A conveyor roller turns on two ball bearings about an axle that stands still between the conveyor's side walls.

Requirements, measured from the roller's middle:

- The walls' inner faces lie 216 mm to each side. Each wall is 4 mm thick, with a 9 mm hole for an M8 screw, and can flex slightly to meet the axle.
- Bearings are 15 × 35 × 11 mm, with their inward faces at 194 mm. They are already pressed into the roller's two end plugs, so the axle must slip into them by hand. One plug is in the tube before the axle; the other is pressed in after it.
- The roller may float lengthwise by about half a millimetre, but must not bind.
- Load: 220 N at the roller's middle.
- Wood dust; rust would lock the bearings on.
- 800 a year.

At 800 a year this is a lathe part, so I choose free-cutting steel bar, turned and tapped at both ends and then zinc-plated against rust.

The axle is 432 mm long, the distance between the walls, so the end screws clamp it there and it can't turn. M8 threads 16 mm deep take those screws.

The journals are 14.96 mm in diameter. That leaves room for the plating and still a slip fit in the 15 mm bearings. Between them the bar stays 18 mm, which makes a 1.5 mm shoulder for each inner ring. The shoulders stand at 193.7 mm, 0.3 mm short of each bearing, so the roller floats 0.6 mm in all.

Each bearing carries 110 N, 16.5 mm from the wall: 1.8 Nm, or about 6 MPa in the drilled journal.

The model, in build123d:

```python
"""Roller axle."""

import math
from build123d import *

PITCH = {4: 0.7, 5: 0.8, 6: 1, 8: 1.25, 10: 1.5, 12: 1.75, 16: 2, 18: 1, 20: 2.5, 22: 1.5}  # M18 and M22 are fine threads
LEAD_IN = 0.5
END_THREAD_L = 16
DECK_W = 440
FRAME_T = 4
SKIRT_Y = DECK_W / 2
AXLE_D, AXLE_END, BEARING_Y = 18, SKIRT_Y - FRAME_T, 194
JOURNAL_D, ROLLER_FLOAT = 14.96, 0.6  # still a slip fit in a 6202 when it is plated; a roller floats so far between its axle's shoulders
ADD = Mode.ADD
CUT = Mode.SUBTRACT


def outline(*points):
    """A face through points (u, v), with a radius at those given as (u, v, radius)."""
    if sum(a[0] * b[1] - a[1] * b[0] for a, b in zip(points, points[1:] + points[:1])) < 0:
        points = points[::-1]
    with BuildSketch() as face:
        Polygon(*[p[:2] for p in points], align=None)
        for radius in sorted({p[2] for p in points if len(p) > 2}):
            corners = [p for p in points if p[2:] == (radius,)]
            fillet([v for v in face.vertices() if any(math.dist((v.X, v.Y), p[:2]) < 0.001 for p in corners)], radius)
    return face.sketch


def prism(axis, face, span, mode=ADD):
    """Extrudes a face over span. Its u and v are the two other axes, in the order x, y, z."""
    plane, sense = {"x": (Plane.YZ, 1), "y": (Plane.XZ, -1), "z": (Plane.XY, 1)}[axis]
    extrude(plane.offset(sense * span[0]) * face, amount=sense * (span[1] - span[0]), dir=plane.z_dir, mode=mode)


def rounds(axis, spots, diameter, span, mode=ADD):
    with BuildSketch() as face:
        with Locations(*spots):
            Circle(diameter / 2)
    prism(axis, face.sketch, span, mode)


def holes(axis, spots, diameter, span):
    rounds(axis, spots, diameter, span, CUT)


def blind_threads(axis, spots, size, face, depth):
    """Tapped holes from face to depth (negative: against the axis), drilled three pitches further."""
    holes(axis, spots, size, (face, face + depth))
    holes(axis, spots, round(size - PITCH[size] + 0.01, 1), (face, face + depth + math.copysign(math.ceil(3 * PITCH[size]), depth)))


def turned(*points, mode=ADD):
    """Revolves the half section through points (radius, z) about z."""
    revolve(Plane.XZ * outline(*points), Axis.Z, mode=mode)


journal, shoulder = JOURNAL_D / 2, BEARING_Y - ROLLER_FLOAT / 2
half = [(0, AXLE_END), (journal - LEAD_IN, AXLE_END), (journal, AXLE_END - LEAD_IN), (journal, shoulder), (AXLE_D / 2, shoulder)]
with BuildPart() as axle:
    turned(*half, *[(r, -z) for r, z in half[::-1]])
    for side in (-1, 1):
        blind_threads("z", [(0, 0)], 8, side * AXLE_END, -side * END_THREAD_L)

result = axle.part
```
